An encoder weighing about 5 g has to stand 18 mm above the rear face of a small brushed motor, in line with its shaft. The motor has a bearing boss, 8 mm across and 1.5 mm high, and two M2.5 threads on a 15 mm circle; the encoder is 22 mm wide and has holes on the same circle. Between the two, a shaft extension of 7.5 mm diameter turns from 2.5 to 16.5 mm above the face. Two live solder tabs, 4 mm high, stand 16 mm from the axis. The robot is used indoors, and five of these pieces are made a year.

The load is next to nothing, but the piece stands beside live tabs, so I choose a plastic. Acetal turns cleanly and holds its length, and at five a year a ring from bar is the quickest form.

It is 18 mm long, as the encoder's height asks. The 8.2 mm bore does two jobs: it centres on the motor's boss, and it leaves 0.35 mm all round the turning extension.

Two 2.7 mm holes on the 15 mm circle let long M2.5 screws pass from the encoder into the motor, so one pair of screws holds both pieces. The outside is 21 mm. That leaves 1.65 mm of wall outside the holes, stays within the encoder's width, and keeps more than 5 mm to the solder tabs. The rims of the outside and of the bore have a 0.3 mm chamfer, so the ends seat flat.

The model, in FreeCAD:

```python
"""Encoder riser."""

import math
import FreeCAD as App
import Part
from FreeCAD import Vector

m25_hole = 2.7
fine_edge = 0.3
encoder_circle = 15
mount_bore = 8.2
riser_d, riser_t = 21, 18


def drum(d, z0, z1, x=0):
    """A cylinder along z."""
    return Part.makeCylinder(d / 2, z1 - z0, Vector(x, 0, z0))


def rims(shape, *places):
    """The circular edges about the z axis at the given (diameter, z)."""
    circles = [e for e in shape.Edges if isinstance(e.Curve, Part.Circle) and math.hypot(e.Curve.Center.x, e.Curve.Center.y) < 1e-4]
    return [e for e in circles if any(abs(2 * e.Curve.Radius - d) < 1e-3 and abs(e.Curve.Center.z - z) < 1e-3 for d, z in places)]


def encoder_spacer(d, length):
    body = drum(d, 0, length)
    body = body.cut(drum(mount_bore, -1, length + 1))  # pilots on the motor's bearing boss
    for x in (encoder_circle / 2, -encoder_circle / 2):
        body = body.cut(drum(m25_hole, -1, length + 1, x))
    return body


riser = encoder_spacer(riser_d, riser_t)
riser = riser.makeChamfer(fine_edge, rims(riser, *((d, z) for d in (riser_d, mount_bore) for z in (0, riser_t))))

result = riser
Part.show(result)
```
